A wheeled supply cabinet has a shell in two parts. This is the front one, with half of each side.

Seen from the front, and measured from the floor plate and the middle:

- Shell: 520 mm wide, 520 mm deep and 765 mm high outside. The rear part's edges end 260 mm behind the front face.
- Floor plate: 530 mm square. The shell stands on it and is joined to it for good.
- The lid slips over the outside with 0.2 mm of play. Its tapping screws, 4.2 mm, enter each side 745.5 mm up and 130 mm behind the front.
- Two openings for 16 mm snap-in plugs: 285 mm up, 190 mm left and 95 mm right.
- Heavy equipment stands on the floor, not on the shell.
- Two a year, indoors.

This half carries little more than itself and the lid, so sheet is enough. I use DC01 steel of 1.5 mm, which folds cleanly and gives the tapping screws something to bite.

The part is a channel: a 520 mm front with two 260 mm sides, from one laser-cut blank and two folds. It comes off the press brake freely, where a shell folded all round would close on the tool. The inner radius is one sheet thickness, so the outside corners are 3 mm.

The plain side edges butt against the rear part and are welded. The lid covers the top 35 mm of both seams with only 0.2 mm to spare, so the weld is ground flush there before painting. Below, the floor stands out 5 mm all round, a ledge for the weld.

Holes are cut while the sheet is flat: two of 16 mm for the plugs and a 3.3 mm pilot in each side for the lid's screws. Paint follows welding.

CAD program (OpenSCAD, mm):

```openscad
// Cabinet half.
//
// The origin is the middle of the front's outer face, 382.5 above the floor plate.
// Seen from the front, x runs to the left, y up and z to the rear.

$fn = 96;
eps = 0.01;

BOX_T = 1.5;
GASKET_SET = 4;
CABINET = [520, 520, 765];
CABINET_LID_SCREW = [130, 25];
CABINET_PILOT = 3.3;
HOLE_PLUG = 16;
HOLE_PLUG_XS = [-190, 95];
HOLE_PLUG_Z = 285;

CABINET_H = CABINET[2] + GASKET_SET + BOX_T;

// Hole through a sheet that lies on z = 0
module drill(d, depth) {
    translate([0, 0, -eps])
        cylinder(d = d, h = depth + 2 * eps);
}

module rounded_rectangle(width, height, r) {
    offset(r = r)
        square([width - 2 * r, height - 2 * r], center = true);
}

// Section of a sheet folded up on both sides, with an inner radius of one thickness.
module channel(width, depth, t) {
    translate([0, depth])
        difference() {
            rounded_rectangle(width, 2 * depth, 2 * t);
            rounded_rectangle(width - 2 * t, 2 * depth - 2 * t, t);
            translate([-width / 2 - 1, 0])
                square([width + 2, depth + 1]);
        }
}

module cabinet_pilots() {
    for (side = [-1, 1])
        translate([
            side * CABINET[0] / 2,
            CABINET_H - CABINET[2] / 2 - CABINET_LID_SCREW[1],
            CABINET[1] / 2 - CABINET_LID_SCREW[0]
        ])
            rotate([0, -side * 90, 0])
                drill(CABINET_PILOT, BOX_T);
}

module hole_plug_holes() {
    for (x = HOLE_PLUG_XS)
        translate([-x, HOLE_PLUG_Z - CABINET[2] / 2, 0])
            drill(HOLE_PLUG, BOX_T);
}

module half() {
    difference() {
        rotate([90, 0, 0])
            linear_extrude(height = CABINET[2], center = true)
                channel(CABINET[0], CABINET[1] / 2, BOX_T);
        hole_plug_holes();
        cabinet_pilots();
    }
}

half();
```
